An 80 mm long armature core is stacked from 160 equal sheets, for a 90 V brushed motor that turns at 1,600 rpm.

- Field: two magnets of 120° each, with a bore of 56 mm and 1.72 mWb a pole.
- Shaft: steel, 16.03 mm across. The core is pressed on and must not slip at 2.8 N m.
- Winding: 12 slots, each with 124 wires of 0.475 mm copper, put in from outside. A 0.25 mm paper liner goes round each slot and a 0.5 mm wedge, 6.4 mm wide, shuts it from inside.
- The slots will be skewed by one pitch over the length, by turning each sheet a little against the next.
- Varnished after winding.
- That makes 3.2 million sheets a year.

At 3.2 million a year a progressive die is the only sensible tool. The material is 0.5 mm electrical steel, which keeps eddy losses low as the core turns through the field.

The outside is 54.8 mm, for a 0.6 mm air gap. Teeth have parallel flanks 4.2 mm apart, so the flux density stays even along them: four teeth under a magnet share 1.72 mWb over 80 mm, or 1.3 T. Below the slots, ring and steel shaft together are 27 mm across and carry 0.8 T.

Each slot widens outward between its teeth, from 13.5 to 25 mm radius. It has about 67 mm² for 22 mm² of copper plus enamel, liner and wedge. The corners are rounded. The mouth is 2.5 mm wide: enough for the wires, and narrow enough for the wedge to lap it by 1.9 mm on each side. The plain 16 mm bore has no key, so a sheet can sit at any skew angle.

CAD program (CadQuery, mm):

```python
"""Lamination."""

import math
import cadquery as cq

SHAFT_D = 16
LAMINATION_T = 0.5
STACK_D = 54.8
SLOTS = 12
TOOTH_W = 4.2
SLOT_ROOT_R = 13.5
SLOT_TOP_R = 25
SLOT_MOUTH = 2.5


def slot_corners():
    """One side of a winding slot on +X, between teeth with parallel flanks."""
    half = math.pi / SLOTS
    return [(r, r * math.tan(half) - TOOTH_W / 2 / math.cos(half)) for r in (SLOT_ROOT_R, SLOT_TOP_R)]


def slot_outline(mouth):
    """A slot's corners, with its opening to the rim."""
    side = slot_corners() + [(SLOT_TOP_R, mouth / 2), (STACK_D / 2 + 1, mouth / 2)]
    return side + [(r, -w) for r, w in reversed(side)]


slot = (
    cq.Workplane("XY")
    .polyline(slot_outline(SLOT_MOUTH))
    .close()
    .extrude(LAMINATION_T)
    .edges("|Z and <X")
    .fillet(1)
    .edges("|Z and (>Y or <Y)")
    .fillet(1.2)
)

lamination = cq.Workplane("XY").circle(STACK_D / 2).circle(SHAFT_D / 2).extrude(LAMINATION_T)
for i in range(SLOTS):
    lamination = lamination.cut(slot.rotate((0, 0, 0), (0, 0, 1), i * 360 / SLOTS))

result = lamination
```
